Two side brushes on a cleaning robot must turn in opposite directions at 125 rpm. Two parallel 2 mm knurled steel shafts, 11.9 mm apart, stick up 6.6 mm from a gearbox cover; one is driven at 250 rpm and must turn the other equally fast the opposite way. Design one piece that serves on both shafts.

Each also drives a round belt, 1.5 mm thick, whose centre plane is 4.9 mm above the cover's bearing face and which runs to a pulley of 19 mm pitch diameter. A brush needs about 4 mN m, and the stretched belt pulls the shaft sideways with roughly 2.5 N. The shafts have 0.2 mm of play in bearings below the piece, so their centres can part slightly. At two per robot, 400,000 are needed a year.

Equal gears on 11.9 mm centres reverse the rotation: 17 teeth of module 0.7. The belts pull the overhung shafts apart, and a coarse tooth loses less of its overlap than a module 0.5 tooth would.

Halving 250 rpm needs a 9.5 mm pulley against the 19 mm one. I put it directly above the 3 mm gear face. Its flanges are 10.6 mm across, so the two pulleys clear each other by 1.3 mm on the same level and both belts lie in one plane.

Acetal suits gear teeth that run against their own kind at this load: 2.4 mN m / 5.95 mm is only 0.4 N. The piece is injection moulded, with two jaws for the belt groove. A ring-shaped recess under the gear thins the section round the hub. The bore is 1.97 mm, a light press, because the shaft's knurls carry the torque.

The part in build123d (millimetres):

```python
"""Take off gear. Heights are above the floor that the robot stands on; the cover's bearing face is at z = 43.6."""

from math import acos, cos, degrees, pi, radians, sin, tan
from build123d import *

FINE_DRAFT = 0.6
LEAD_IN = 0.3
SHAFT_PRESS = 1.97
MODULE, PRESSURE_ANGLE, BACKLASH, FACE = 0.5, 20, 0.08, 3
COARSE_MODULE = 0.7
TAKE_OFF_TEETH = 17
GEAR_HUB = 5
TAKE_OFF_Z = 43.8
BELT_D = 1.5
BELT_Z = 48.5
SMALL_PULLEY = 9.5
PULLEY_WIDTH = 3.4
CUT = Mode.SUBTRACT


def level(z):
    return Plane.XY.offset(z)


def lean(height, angle=FINE_DRAFT):
    return height * tan(radians(angle))


def polar(r, angle):
    return r * cos(radians(angle)), r * sin(radians(angle))


def turned(*corners, mode=Mode.ADD):
    """Revolves the (r, z) corners about z, at each current location."""
    with BuildPart(mode=Mode.PRIVATE) as body:
        with BuildSketch(Plane.XZ):
            Polygon(*corners, align=None)
        revolve(axis=Axis.Z)
    add(body.part, mode=mode)


def bore(d, mouth, end, land=None):
    """A straight hole with a lead-in at its mouth; a long one is straight only over the land at its end, and drafted before."""
    way = 1 if end > mouth else -1
    r = d / 2 + (lean(abs(end - mouth) - land) if land else 0)
    waist = [(d / 2, end - way * land)] if land else []
    turned((0, mouth), (r + LEAD_IN, mouth), (r, mouth + way * LEAD_IN), *waist, (d / 2, end), (0, end), mode=CUT)


def involute(angle):
    return tan(angle) - angle


def half_tooth(r, teeth, module):
    """Half the angle, in degrees, that a tooth takes at radius r."""
    pitch_r = module * teeth / 2
    base_r = pitch_r * cos(radians(PRESSURE_ANGLE))
    at_pitch = (pi - BACKLASH / MODULE) * module / (4 * pitch_r)
    return degrees(at_pitch + involute(radians(PRESSURE_ANGLE)) - involute(acos(min(base_r / r, 1))))


def toothed_outline(teeth, flank):
    """Teeth from three (r, half angle) points of a flank; the first tooth lies on +x."""
    with BuildLine() as outline:
        for k in range(teeth):
            at, step = k * 360 / teeth, 360 / teeth
            ThreePointArc(*[polar(r, at - half) for r, half in flank])
            Line(polar(flank[2][0], at - flank[2][1]), polar(flank[2][0], at + flank[2][1]))
            ThreePointArc(*[polar(r, at + half) for r, half in flank[::-1]])
            Line(polar(flank[0][0], at + flank[0][1]), polar(flank[0][0], at + step - flank[0][1]))
    make_face(outline.edges())


def spur_outline(teeth, module=MODULE):
    radii = [module * (teeth / 2 + k) for k in (-1.25, 0, 1)]
    toothed_outline(teeth, [(r, half_tooth(r, teeth, module)) for r in radii])


def belt_groove(pitch_d):
    """(r, z) corners of a pulley's rim, from below to above."""
    seat, flange, half = (pitch_d - BELT_D) / 2, pitch_d / 2 + 0.55, PULLEY_WIDTH / 2
    return [(flange, BELT_Z - half), (flange, BELT_Z - 0.95), (seat, BELT_Z - 0.55), (seat, BELT_Z + 0.55), (flange, BELT_Z + 0.95), (flange, BELT_Z + half)]


top = BELT_Z + PULLEY_WIDTH / 2
with BuildPart() as gear:
    with BuildSketch(level(TAKE_OFF_Z)):
        spur_outline(TAKE_OFF_TEETH, COARSE_MODULE)
    extrude(amount=FACE)
    turned((0, TAKE_OFF_Z + FACE), *belt_groove(SMALL_PULLEY), (0, top))
    turned((GEAR_HUB / 2, TAKE_OFF_Z), (3.9, TAKE_OFF_Z), (3.8, TAKE_OFF_Z + 2), (GEAR_HUB / 2 + 0.1, TAKE_OFF_Z + 2), mode=CUT)
    bore(SHAFT_PRESS, TAKE_OFF_Z, top)

result = gear.part
```
